- The drum sits on top of a vertical shaft and turns the upper plate of a lapping machine through two hand-flipped dogs.
- Heights are from the shaft's 50 mm shoulder, on which the drum stands. The shaft above is 42 mm and 96 long, with two opposite 12 x 8 x 80 keys. A 64 mm washer with two M8 screws holds the drum down; their heads end 14.5 mm above the washer's seat, which is at 98.
- The dogs are 25 mm thick and 180° apart. Engaged, they reach in to a radius of 106 and fill heights 74 to 113, or up to 20 more on thick work.
- The plate, with a 276 mm opening, is lowered over the drum.
- Below, a collar of 124 to 144 mm diameter turns at another speed and rises to 13.
- A sheet cap goes on top, with three M5 screws on a 94 mm circle.
- 630 N m, 24 rpm, in splashing slurry. Yearly need: 60.

Two dogs at a radius of about 115 mm each push with 630/(2 x 0.115) = 2.7 kN, and they knock when they take up play. Ductile iron stands that better than grey. A full-mould casting gives the hollow form without a lasting pattern; it is then turned outside, bored and zinc plated against slurry.

- At 246 mm across, the drum clears the plate's opening by 15 mm all round.
- Four slots serve two dogs, so the drum is never more than 45° from a fit.
- The slots are 25.4 mm wide for 25 mm dogs. Their mouths flare to 40 mm, which lets a dog enter 7.5 mm off centre.
- They are cut in to a radius of 104, 2 mm behind the dogs' tips, and 14 mm of rim is left behind them.
- The ring-shaped hollow from below, 88 mm high, takes in the turning collar as a splash labyrinth and saves about 12 kg.
- A 68 mm recess in the top sinks washer and screw heads under the cap.

The model, in OpenSCAD:

```openscad
// Driver drum. The flared mouths of its slots lead the dogs in.

$fn = 96;
eps = 0.01;

STRIP = 4.76;
LEAD_IN = 1;
SHOULDER_R = 0.8;
KEYWAY_R = 0.5;
DRUM_BORE = 42;
DOG_ANGLES = [14, 194];
DRUM_D = 246;
DRUM_Z = 1102;
DRUM_TOP = 1220;
SLOT_R = 104;
SLOT_W = 25.4;
SLOT_FOOT = 30;
SLOT_CORNER = 8.5;
MOUTH_W = 40;
MOUTH_H = 12;
DRUM_EDGE = 2;
DRUM_SEAT_Z = 1200;
DRUM_CAP_SCREWS = [47, 3, 24];  // circle radius, count, first angle
PITCH = 0.8;  // M5
KEY = [12, 8];  // DIN 6885
QUARTERS = [0, 90, 180, 270];
RIGHT = 0;
LEFT = 180;

DRUM_H = DRUM_TOP - STRIP - DRUM_Z;
r = DRUM_D / 2;
seat = DRUM_SEAT_Z - DRUM_Z;

hub_r = 42;
hub_edge_r = 0.2;
rim_r = 90;
groove_top = seat - 10;
groove_r = 10;
bore_r = DRUM_BORE / 2;
cap_r = 68 / 2;

function arc(centre, radius, from, to, steps = 24) =
    [for (i = [0:steps]) let (a = from + (to - from) * i / steps)
        centre + radius * [cos(a), sin(a)]];

// The half section of (radius, z): square edges get a lead-in, square shoulders a radius.
module half_section() {
    polygon(concat(
        arc([hub_r - hub_edge_r, hub_edge_r], hub_edge_r, -90, 0),
        arc([hub_r + groove_r, groove_top - groove_r], groove_r, 180, 90),
        arc([rim_r - groove_r, groove_top - groove_r], groove_r, 90, 0),
        [
            [rim_r, LEAD_IN], [rim_r + LEAD_IN, 0],
            [r - LEAD_IN, 0], [r, LEAD_IN],
            [r, DRUM_H - DRUM_EDGE], [r - DRUM_EDGE, DRUM_H],
            [cap_r + LEAD_IN, DRUM_H], [cap_r, DRUM_H - LEAD_IN]
        ],
        arc([cap_r - SHOULDER_R, seat + SHOULDER_R], SHOULDER_R, 0, -90),
        [
            [bore_r + LEAD_IN, seat], [bore_r, seat - LEAD_IN],
            [bore_r, LEAD_IN], [bore_r + LEAD_IN, 0]
        ]
    ));
}

// In the hub, toward +x.
module keyway() {
    keyway_floor = bore_r + 0.4 * KEY[1] + 0.2;
    translate([0, 0, -eps])
        linear_extrude(seat + 2 * eps)
            offset(r = KEYWAY_R) offset(delta = -KEYWAY_R)
                translate([0, -KEY[0] / 2]) square([keyway_floor, KEY[0]]);
}

// Cut inward from the rim on the +x side, down to a flat floor at SLOT_R.
module dog_slot() {
    u = SLOT_W / 2;
    corner = [u - SLOT_CORNER, SLOT_FOOT + SLOT_CORNER];
    translate([SLOT_R, 0, 0])
        rotate([90, 0, 90])
            linear_extrude(r - SLOT_R + 1)
                polygon(concat(
                    arc(corner, SLOT_CORNER, -90, 0),
                    [
                        [u, DRUM_H - MOUTH_H],
                        [MOUTH_W - u, DRUM_H + MOUTH_H],
                        [u - MOUTH_W, DRUM_H + MOUTH_H],
                        [-u, DRUM_H - MOUTH_H]
                    ],
                    arc([-corner[0], corner[1]], SLOT_CORNER, 180, 270)
                ));
}

// A blind tapped hole down from z = 0; the core drill runs on by three pitches and ends in its point.
module tap(m, depth, pitch) {
    core = m - pitch;
    core_depth = depth + 3 * pitch;
    rotate_extrude()
        polygon([
            [0, -core_depth - 0.3 * core],
            [core / 2, -core_depth],
            [core / 2, -depth],
            [m / 2, -depth],
            [m / 2, eps],
            [0, eps]
        ]);
}

difference() {
    rotate_extrude($fn = 360) half_section();

    for (angle = [RIGHT, LEFT])
        rotate([0, 0, angle]) keyway();

    for (q = QUARTERS)
        rotate([0, 0, DOG_ANGLES[0] + q]) dog_slot();

    for (k = [0:DRUM_CAP_SCREWS[1] - 1])
        rotate([0, 0, DRUM_CAP_SCREWS[2] + 360 * k / DRUM_CAP_SCREWS[1]])
            translate([DRUM_CAP_SCREWS[0], 0, DRUM_H])
                tap(5, 14, PITCH);
}
```
